- Rear cover of a robot figure's head. It comes off to reach the eyes' electronics. Heights count from the head's lowest point, depths from the seam with the face.
- The face is a 3 mm shell, egg-shaped at the seam: 208 mm wide and 266 mm high, widest at 151. A 6 mm plate glued into it stands 3 mm out of the seam and follows the shell's inside.
- A threaded M4 spacer on the head's steel post ends 103 mm behind the seam, on the middle line, 151 mm up.
- The neck, a pipe of 114 mm diameter on the head's axis, ends 32 mm up.
- A round ear cap on each side covers the seam. It plugs into a rubber grommet for a 9 mm hole in a 3 mm wall, 20 mm behind the seam and 121 mm up.
- Nothing but its own weight and a child's hand loads it.
- 150 a year.

At this number a formed ABS shell over a simple tool is the cheapest smooth, round cover. It is 3 mm thick like the face, so both sides of the seam match in the paint. The tool has 2° of draft, and the sheet is formed past the seam and trimmed back to 0.15 mm short of it, so that the halves close.

The face's plate reaches 3 mm into this shell and keeps the edges in line all round. One screw is then enough: a 4.5 mm hole in the middle of the back, where the shell's inside, about 103 mm deep, comes to rest on the spacer.

The neck opening is 115.6 mm across, 0.8 mm clear of the pipe, and is cut to 42 mm up, 10 mm above the pipe's end. Two 9 mm holes, square to the surface, hold the ears' grommets. The caps pull off by hand and free the seam, without a second tool.

The part in FreeCAD (millimetres):

```python
"""Head back. It is built where it stands in the robot: z = 0 is the floor and the head's lowest point is at z = 1384; y = 0 is the seam, and the face looks to -Y."""

import math
import FreeCAD as App
import Part
from FreeCAD import Vector

WALL = 3
DRAFT = 2                   # of the forming tools
TRIM = 6                    # a half shell is formed this far past its seam, and trimmed
SEAM = 0.8                  # gap round a cover
BUTT = 0.15                 # a half shell is trimmed this far short of its seam
NECK_D = 114
NECK_TOP = 1416
HEAD_TOP, HEAD_WIDEST_Z, HEAD_BOTTOM = 1650, 1535, 1384
HEAD_HALF, NAPE_DEPTH = 104, 106.2
CROWN_FULL, JAW_FULL, NAPE_FULL, FACE_FULL = 2.7, 2.3, 2.8, 2.3
EAR_Z = 1505
EAR_PEG_Y = 20
EAR_HOLE = 9
CLEAR = {3: 3.4, 4: 4.5, 5: 5.5, 6: 6.6}                    # clearance holes, ISO 273


def tan(degrees):
    return math.tan(math.radians(degrees))


def superellipse(angle, full):
    c, s = math.cos(angle), math.sin(angle)
    r = (abs(c) ** full + abs(s) ** full) ** (-1 / full)
    return r * c, r * s


def half_skin(rows, full, wall):
    """One side of a shell as a solid, lying wall under the outside.

    rows: (way along, half width, depth above the seam). The skin turns over into a cap at both ends.
    """
    steps, lean = 9, tan(DRAFT)
    middle, reach = (rows[0][0] + rows[-1][0]) / 2, (rows[-1][0] - rows[0][0]) / 2

    def spot(row, angle):
        way, half, depth = row
        c, s = superellipse(angle, full)
        height = (depth + TRIM) * s - TRIM
        return Vector(way, (half - lean * height) * c, height)

    wires = []
    for i, row in enumerate(rows):
        before, after = rows[max(i - 1, 0)], rows[min(i + 1, len(rows) - 1)]
        one = []
        for k in range(steps + 1):
            angle = math.pi / 2 * k / steps
            round_way = spot(row, angle + 0.001) - spot(row, angle - 0.001) if k < steps else Vector(0, -1, 0)
            normal = round_way.cross(spot(after, angle) - spot(before, angle))
            normal.normalize()
            p = spot(row, angle) - normal * wall
            if i == 0:
                p.x = row[0] + wall
            elif i == len(rows) - 1:
                p.x = row[0] - wall
            if k == 0:
                p.z = -TRIM
            one.append(Vector(p.y, p.z, p.x - lean * p.z * (p.x - middle) / reach))
        other = [Vector(-p.x, p.y, p.z) for p in one]
        curve = Part.BSplineCurve()
        curve.interpolate(Points=one + other[-2::-1], Parameters=[float(k) for k in range(2 * steps + 1)])
        wires.append(Part.Wire([curve.toShape(), Part.makeLine(other[0], one[0])]))
    return Part.makeLoft(wires, True, False, False, 8)


def head_skin(wall=0):
    """The back of an egg."""
    rows = []
    for k in range(-14, 15):
        u = math.sin(math.radians(88 * k / 14))
        z = HEAD_WIDEST_Z + u * (HEAD_TOP - HEAD_WIDEST_Z if u > 0 else HEAD_WIDEST_Z - HEAD_BOTTOM)
        swell = lambda full: math.sqrt(1 - abs(u) ** full)
        rows.append((z, HEAD_HALF * swell(CROWN_FULL if u > 0 else JAW_FULL),
                     (NAPE_DEPTH + TRIM) * swell(CROWN_FULL if u > 0 else NAPE_FULL) - TRIM))
    return half_skin(rows, FACE_FULL, wall)


def on_skin(skin, inside, way):
    """Where a line from inside leaves a skin, and the skin's normal there."""
    line = Part.makeLine(inside, inside + way * (2 * HEAD_HALF))
    point = max((v.Point for v in line.common(skin).Vertexes), key=lambda p: p.dot(way))
    face = min(skin.Faces, key=lambda f: f.distToShape(Part.Vertex(point))[0])
    u, v = face.Surface.parameter(point)
    return point, face.normalAt(u, v)


def hole(diameter, point, normal):
    """A cutter that reaches 2 * WALL to each side of a point on the skin."""
    return Part.makeCylinder(diameter / 2, 4 * WALL, point - normal * (2 * WALL), normal)


skin = head_skin()
behind_seam = Part.makeBox(4 * HEAD_HALF, 2 * NAPE_DEPTH, HEAD_TOP - HEAD_BOTTOM + 100,
                           Vector(-2 * HEAD_HALF, BUTT, HEAD_BOTTOM - 50))
back = skin.common(behind_seam)
back = back.cut(head_skin(WALL))
back = back.cut(Part.makeCylinder(NECK_D / 2 + SEAM, 100, Vector(0, 0, NECK_TOP + 10 - 100)))

back = back.cut(hole(CLEAR[4], Vector(0, NAPE_DEPTH, HEAD_WIDEST_Z), Vector(0, 1, 0)))
for s in (1, -1):
    point, normal = on_skin(skin, Vector(0, EAR_PEG_Y, EAR_Z), Vector(s, 0, 0))
    back = back.cut(hole(EAR_HOLE, point, normal))

result = back
Part.show(result)
```
